Inside a floor robot's dock, one part carries the emptying blower, the mains supply and the dust bag. Datum: floor under the middle of the dock's back; y rearward, z up, mm.

- The bag fills a space 208 wide, from z 185 to 314, and is changed from the front at y −252. Its ⌀30 inlet is at x 80, z 287. A lid shuts the space, and its rim props the mouth from inside.
- The 1 kg blower sits behind, at x −5, z 250, and sucks through the bag. A ⌀7 detergent spout plugs in from the front at x −133, z 216.
- Blower housing screws: (−5, 317), (−40, 193), (42, 202).
- The supply board is at x 132, z 249, the control board at x −96, z 212, both behind.
- Also behind: the duct that brings the dust plugs into the inlet's ⌀29 bore at y −76. The liner of the robot's bay screws on at x ±52, z 170, and a hood over the supply board at x 116, z 192 and 306. A ⌀5 bag sensor sits at x 80, z 265.
- The tower's front wall screws on at x ±150, z 200 and 299, y −199; the back panel at x ±138, z 176 and 322, y −30.
- Room: 332 wide, from z 162 to 333.
- Must not carry a fire from mains parts.
- 300,000 a year.

With mains parts on its back, this has to be a flame-retardant plastic. PC-ABS V0 moulds well at this size and is tougher than ABS under the blower's weight.

A 3 mm bulkhead divides bag from machinery. Everything stands on its two faces along one pull, so the mould needs no slides. One hollow isn't round for that reason: the supply board's boss at x 151, z 205 overhangs a round hollow in the pillar at x 150, z 200 by 0.85 mm, which one pull can't form. So this hollow has a flat toward the boss over its whole length, 2.6 mm from its axis at the mouth.

- The bag's box grows forward from the bulkhead. Draft makes its walls 1.7 mm at the mouth and about 4 mm at the root.
- Eight ribs tie the box's floor and roof to the frame's rim, since suction pulls these long walls inward. At their roots, these ribs and the detergent's shelf reach 2.1 mm into the box's wall. With 1.1 mm, draft parts the last 7 mm of the ribs from the box by up to 0.12 mm, and the last 14 mm of the shelf by up to 0.24 mm, and mould steel can't be that thin.
- A slotted grille passes the air, and nine upright ribs, 1.8 mm thick and 5.8 mm high, keep the bag off it. Four of them stand on the bars between the slots, at x −15.5, −8.5, −1.5 and 5.5. The other five alone leave 50 mm free across the grille, and 2 mm of slack lets the bag sag the 5.8 mm onto the slots and choke them. With all nine, at most 14 mm is free over a slot, and the same slack sags little more than 3 mm.
- The long pillars to tower and back panel are cored from the bulkhead's opposite face, so they don't sink.
- At the bulkhead, the long inside corners of box, rim, shelf and rear pillars have 1.5 mm radii. The roots of the four front pillars, which hold the tower, have 1 mm radii: sharp roots gather stress, and the rim's own radius leaves no room for 1.5 mm.

The model, in CadQuery:

```python
"""Dock frame. The bulkhead behind the front panel, with a stiff rim, the bag's box and the detergent's shelf."""

from math import atan2, cos, degrees, radians, sin, sqrt, tan
import cadquery as cq

DRAFT = 0.5
DOCK_COVE = 1.5


def polar(radius, angle, centre=(0, 0)):
    return centre[0] + radius * cos(radians(angle)), centre[1] + radius * sin(radians(angle))


def bearing(a, b):
    return degrees(atan2(b[1] - a[1], b[0] - a[0]))


def paired(*places):
    return [(side * x, *rest) for x, *rest in places for side in (1, -1)]


def tile(place, width, height, start, end, r=0, turn=0, draft=DRAFT):
    """A rectangle round a place (x, z), extruded along y from start to end. It narrows by its draft."""
    shrink = abs(end - start) * tan(radians(draft))
    near = cq.Sketch().rect(width, height, turn)
    far = cq.Sketch().rect(width - 2 * shrink, height - 2 * shrink, turn)
    if r:
        near = near.vertices().fillet(r).reset()
        far = far.vertices().fillet(r - shrink).reset()
    return (
        cq.Workplane("XZ", origin=(place[0], start, place[1]))
        .placeSketch(near, far.moved(cq.Location(cq.Vector(0, 0, start - end))))
        .loft(ruled=True)
    )


def rect(x0, x1, z0, z1, start, end, r=0, grow=0, draft=DRAFT):
    """A tile between limits, grown or shrunk all round."""
    centre = ((x0 + x1) / 2, (z0 + z1) / 2)
    return tile(centre, x1 - x0 + 2 * grow, z1 - z0 + 2 * grow, start, end, r=r + grow if r else 0, draft=draft)


def turned(places, *section):
    """Copies of a half section (radius, y), revolved about an axis along y, at places (x, z)."""
    solid = cq.Workplane("XY").polyline(section).close().revolve(360, (0, 0), (0, 1)).val()
    return cq.Workplane("XY").newObject([solid.translate(cq.Vector(x, 0, z)) for x, z in places])


def discs(places, d, start, end, draft=DRAFT):
    shrink = abs(end - start) * tan(radians(draft))
    return turned(places, (0, start), (d / 2, start), (d / 2 - shrink, end), (0, end))


def sockets(places, d, mouth, floor):
    """Seats and bearings: a lead-in, a drafted length, and a land that is true to size."""
    way = 1 if floor > mouth else -1
    land = floor - way * SEAT_LAND
    wide = d / 2 + abs(land - mouth) * tan(radians(DRAFT))
    return turned(places, (0, mouth), (wide + 0.3, mouth), (wide, mouth + way * 0.3), (d / 2, land), (d / 2, floor), (0, floor))


def pilot_holes(places, mouth, floor, screw):
    radius, lead, taper = PILOT[screw] / 2, 0.45 if floor > mouth else -0.45, abs(floor - mouth) / 2 * tan(radians(DRAFT))
    return turned(places, (0, mouth), (radius + taper + 0.35, mouth), (radius + taper, mouth + lead), (radius - taper, floor), (0, floor))


def pillars(part, places, top, back, root, d):
    """Tall screw posts, cored from the back of the wall that they stand on."""
    way = 1 if top > root else -1
    return (
        part.union(discs(places, d, root, top))
        .cut(discs(places, d - 3.4, back, top - way * 10.5))
        .cut(pilot_holes(places, top, top - way * 11, LARGE))
    )


LARGE, SMALL = 2.9, 2.2  # thread-forming screws
PILOT, PILOT_DEPTH = {LARGE: 2.3, SMALL: 1.75}, {LARGE: 8.6, SMALL: 5.8}
BOSS = {LARGE: 6.2, SMALL: 4.8}
SEAT_LAND = 2.8
R = 175
EMPTY_X = 112
EMPTY_Z = 36
DOCK_D = 456.7
SKIN = 3
RECESS_Y = -202
BAY_H = 159
RAMP_ANGLE = 5.5
RAMP_LIP = 1.6
PARKED_Y = -261
WELL_FLOOR = 336
BULKHEAD, BAG_HALF, BAG_LOW, BAG_TOP, BAG_MOUTH = -120, 104, 185, 314, -252.5
FRAME_SCREWS = paired((150, 200), (150, 299))
BACK_SCREWS = paired((138, 176), (138, 322))
BACK_SEAT = -30
LINER_SCREWS = paired((52, 170))
BLOWER = (-5, 250)
BLOWER_SCREWS = [(-5, 317), (-40, 193), (42, 202)]
PORT_D = 30
PORT_BORE = 29
PORT_END = -76
DUCT_L = 218


def ramp_z(y):
    return RAMP_LIP + (y + DOCK_D) * tan(radians(RAMP_ANGLE))


ROBOT = cq.Location(cq.Vector(0, PARKED_Y, ramp_z(PARKED_Y)), cq.Vector(1, 0, 0), RAMP_ANGLE)


def at(*place):
    """Where a place on the robot lies when it is docked."""
    return (ROBOT * cq.Location(cq.Vector(*place))).toTuple()[0]


DUST_MOUTH = (EMPTY_X, at(EMPTY_X, sqrt(R**2 - EMPTY_X**2), EMPTY_Z + 2)[2])
BAG_INLET = polar(DUCT_L, 98.5, DUST_MOUTH)
BAG_BOX = (-BAG_HALF, BAG_HALF, BAG_LOW, BAG_TOP)
SUPPLY, SUPPLY_SCREWS = (132, 249), [(132 + dx, 249 + dz) for dx in (-19, 19) for dz in (-44, 44)]
HOOD_SCREWS = [(116, SUPPLY[1] + dz) for dz in (-57, 57)]
DOCK_BOARD_AT = (-96, 212)
DOCK_BOARD_HOLES = paired((24, -38), (24, 38))
DOCK_BOARD_SCREWS = [(DOCK_BOARD_AT[0] + u, DOCK_BOARD_AT[1] + v) for u, v in DOCK_BOARD_HOLES]
DETERGENT = (-133, 216)
BACK = BULKHEAD + SKIN
BAG_EYE = (BAG_INLET[0], BAG_INLET[1] - 22)

plate, front = (-162, 162, BAY_H + 5, WELL_FLOOR - SKIN), RECESS_Y + SKIN + 2
frame = (
    rect(*plate, BACK, front, r=6)
    .cut(rect(*plate, front, BULKHEAD, r=6, grow=-SKIN - 0.3))
    .union(rect(*BAG_BOX, BULKHEAD, BAG_MOUTH, r=8, grow=4.1))
    .cut(rect(*BAG_BOX, BAG_MOUTH, BULKHEAD, r=8, grow=1.2))
)
for x in (-72, -26, 26, 72):
    for span in ((BAY_H + 7, BAG_LOW - 2), (BAG_TOP + 2, WELL_FLOOR - SKIN - 2)):
        frame = frame.union(rect(x - 1.3, x + 1.3, *span, BULKHEAD, BULKHEAD - 70))  # tie the box's floor and roof to the rim
frame = (
    frame.union(rect(-145, -106, DETERGENT[1] - 10.6, DETERGENT[1] - 7.4, BULKHEAD, front))
    .union(discs([BAG_INLET], PORT_D, BULKHEAD, BULKHEAD - 12))
    .edges()
    .filter(lambda e: abs(e.Center().y - BULKHEAD) < 0.01)
    .fillet(DOCK_COVE)
    .cut(discs([BAG_EYE], 5.1, BULKHEAD, BACK, draft=0))
)
for x in (-142, -122):
    frame = frame.union(rect(x - 1.2, x + 1.2, DETERGENT[1] - 9, DETERGENT[1] - 7, BULKHEAD, front, draft=0))  # level rails
for x, z in FRAME_SCREWS:  # coves of radius 1 round the roots of the front pillars
    frame = frame.union(
        cq.Workplane("XY", origin=(x, 0, z))
        .moveTo(0, BULKHEAD + 1)
        .lineTo(6.23, BULKHEAD + 1)
        .lineTo(6.23, BULKHEAD + 0.02)
        .threePointArc(polar(1, 135, (6.23, BULKHEAD - 0.98)), (5.23, BULKHEAD - 0.98))
        .lineTo(0, BULKHEAD - 0.98)
        .close()
        .revolve(360, (0, 0), (0, 1))
    )
frame = pillars(frame, FRAME_SCREWS, RECESS_Y + SKIN, BACK, BULKHEAD, 10.5)
post, end = FRAME_SCREWS[0], RECESS_Y + SKIN + 10
toward = bearing(post, SUPPLY_SCREWS[2])
frame = frame.union(
    discs([post], 8.4, BACK, end, draft=0)
    .intersect(tile(polar(7.6, toward, post), 10, 10, BACK, end, turn=toward, draft=-DRAFT))
)  # a flat in this hollow, 2.6 from its axis, clears the supply board's boss
frame = pillars(frame, BACK_SCREWS, BACK_SEAT, BULKHEAD, BACK, 11)
frame = (
    frame.union(discs(BLOWER_SCREWS + LINER_SCREWS, BOSS[LARGE], BULKHEAD, BULKHEAD - 5.5))
    .union(discs(HOOD_SCREWS, BOSS[SMALL], BULKHEAD, BULKHEAD - 5.5))
    .cut(pilot_holes(BLOWER_SCREWS + LINER_SCREWS, BACK, BULKHEAD - 4.7, LARGE))
    .cut(pilot_holes(HOOD_SCREWS, BACK, BULKHEAD - 2.8, SMALL))
    .union(discs(SUPPLY_SCREWS + DOCK_BOARD_SCREWS, BOSS[SMALL], BACK, BACK + 7))
    .cut(pilot_holes(SUPPLY_SCREWS + DOCK_BOARD_SCREWS, BACK + 7, BACK + 7 - PILOT_DEPTH[SMALL], SMALL))
    .union(discs([BAG_INLET], PORT_D + 3.6, BACK, PORT_END))
    .edges("%CIRCLE")
    .filter(lambda e: abs(e.Center().y - BACK) < 0.01 and e.Length() > 30)
    .fillet(DOCK_COVE)  # the roots of the rear pillars and the port
    .cut(discs([BAG_INLET], PORT_D - 3.6, BULKHEAD - 12, BULKHEAD))
    .cut(discs([BAG_INLET], PORT_BORE, PORT_END, BULKHEAD))
)
for k in range(-2, 3):
    frame = frame.cut(tile((BLOWER[0] + 7 * k, BLOWER[1]), 4.4, 2 * sqrt(21**2 - (7 * k) ** 2), BULKHEAD, BACK, r=1))
frame = (
    frame.union(discs([DETERGENT], 11, BACK, BACK + 5.5))  # the cartridge's socket, and its hose nipple
    .union(discs([DETERGENT], 3.6, BACK + 5.5, BACK + 11))
    .cut(sockets([DETERGENT], 7.05, BULKHEAD, BACK + 3.5))
    .cut(discs([DETERGENT], 1.8, BACK + 3.5, BACK + 11))
)
for x in (-85, -58, -31, -15.5, -8.5, -1.5, 5.5, 21, 48):
    frame = frame.union(tile((x, BLOWER[1]), 1.8, 76, BULKHEAD, BULKHEAD - 5.8))  # keep the bag off the grille; four stand on its bars

result = frame
```
